A cupboard has two doors that meet in the middle, but only the first has a lock. This part, fixed to the second door, must keep that one shut as well.

Both doors are 1.5 mm steel sheet with edges folded 20 mm inward. Take the second door's folded edge, on its side away from the gap, as y = 0, and measure y toward the first door.

- The second door's edge lies from y = 0 to 1.5, the first door's from y = 4.5 to 6.
- The first door opens first and closes last, and must swing freely.
- The second door may move up to 3 mm when pulled.
- The first door has 0.8 mm of play in its lock.
- Pull at the free edge: 200 N.
- The space inside is free for 25 mm behind the folded edges where the part sits, 370 to 430 mm above the floor. From 540 mm up, the lock's strike bar stands 1 mm behind them.
- Painted together with the door.
- Production is 240 pieces a year.

If the second door is pulled, something on it has to catch behind the first. A small angle does this: one leg is welded inside the second door's folded edge, and the other reaches across the gap behind the first door.

The reaching leg stands 2 mm behind the first door's edge. With the lock's 0.8 mm, the second door moves 2.8 mm when pulled, just within its 3 mm. It extends to y = 15, 9 mm past that edge, so doors hung a little apart still lock. Nothing lies in front of the first door, which swings out freely.

The angle is 2 mm DC01, the same kind of steel as the door, so it welds and coats with it. Its legs are 17 and 15 mm inside the fold, 19 and 17 mm outside, and it is 60 mm long. The pull acts about 6 mm from the welded leg: 200 x 6.3 / (60 x 2² / 6) = 31 MPa, well within mild sheet. One laser cut and one fold make it.

The part in OpenSCAD (millimetres):

```openscad
// Door lip. Is welded to the second door and reaches behind the first, so that one lock holds both.
//
// y = 0 is the brief's, but y runs the other way here, so the lip reaches toward -y. x = 0 is the reaching leg's front, and x runs outward.

$fn = 96;

THICK = 2;
DOOR_LIP = [17, 15, 60];

foot = DOOR_LIP[0];
reach = DOOR_LIP[1];
h = DOOR_LIP[2];

// Points of an arc about a centre, from one angle to another.
function arc(centre, radius, start, end) =
    let (steps = $fn / 4)
    [for (k = [0 : steps])
        let (angle = start + (end - start) * k / steps)
        centre + radius * [cos(angle), sin(angle)]];

// The section of bent sheet, bent at one thickness inside.
module bent(foot, reach, t) {
    centre = [t, -t];
    polygon(concat(
        [[foot, 0]],
        arc(centre, t, 90, 180),
        [[0, -reach], [-t, -reach]],
        arc(centre, 2 * t, 180, 90),
        [[foot, t]]
    ));
}

module lip() {
    translate([0, 0, -h / 2])
        linear_extrude(height = h)
            bent(foot, reach, THICK);
}

lip();
```
